The idle roller of a small conveyor needs a shaft. Its drum is 196 mm long and has an aluminium hub pressed into each end, flush with the end face; each hub is 20 mm thick with a 22 mm bore. The shaft turns with the drum in two 6002 bearings (15 x 32 x 9) whose outer faces are 278 mm apart. Beyond each bearing, toward the drum, it runs through a 27 mm hole. Count on 600 N of belt pull in all. It's sprayed with water now and then. Yearly need: 60.

Everything is symmetrical about the drum's middle, so the shaft is too, and it can't be fitted the wrong way round. I turn it from 303 bar, which resists the spray and cuts cleanly, and grind the two bearing seats to 15.01 mm.

Each hub must slide over the end to its place, so the diameters rise inward: 15 for the bearing, 20 as its shoulder, 22.06 for the hub's press fit, and 25 in the middle as the stop that sets the hub's depth. The 20 mm shoulder also clears the 27 mm hole by 3.5 mm all round. Length is 278 mm, flush with the bearings.

Half the pull, 300 N, acts at each bearing. Where the 20 mm part meets the hub, 36.5 mm inward, it gives 11 Nm and 14 MPa. The fits set these sizes, not strength.

The part in CadQuery (millimetres):

```python
"""Tail shaft."""

import cadquery as cq

LEAD = 0.5  # lead-in chamfer
PROFILE = 40
BED_W = 200
TRACK_HALF = BED_W / 2 + PROFILE
ROLLER_L = 196
DRUM_HUB_T = 20
ROLLER_SHAFT_D, HUB_SEAT = 25, 22
BEARING = (15, 32, 9)  # 6002-2RS
BEARING_SHOULDER, SHIM_T = 20, 1


def turned(profile):
    """Revolves (radius, z) corners about z."""
    return cq.Workplane("XZ").polyline(profile).close().revolve(360, (0, 0), (0, 1))


def shaft_profile(*steps, lead=LEAD):
    """(radius, z) corners of a stepped shaft from (diameter, from, to) steps, chamfered at both ends."""
    points = [(d / 2, z) for d, z0, z1 in steps for z in (z0, z1)]
    (r0, z0), (r1, z1) = points[0], points[-1]
    return [(0, z0), (r0 - lead, z0), (r0, z0 + lead), *points[1:-1], (r1, z1 - lead), (r1 - lead, z1), (0, z1)]


JOURNAL_END, DRUM_HALF = TRACK_HALF - SHIM_T, ROLLER_L / 2
HUB_FROM = DRUM_HALF - DRUM_HUB_T


def roller_steps():
    shoulder = JOURNAL_END - BEARING[2]
    half = [(HUB_SEAT + 0.06, HUB_FROM, DRUM_HALF), (BEARING_SHOULDER, DRUM_HALF, shoulder), (BEARING[0] + 0.01, shoulder, JOURNAL_END)]
    return [*[(d, -b, -a) for d, a, b in half[::-1]], (ROLLER_SHAFT_D, -HUB_FROM, HUB_FROM), *half]


TAIL_PROFILE = shaft_profile(*roller_steps())


def make_tail_shaft():
    return turned(TAIL_PROFILE)


result = make_tail_shaft()
```
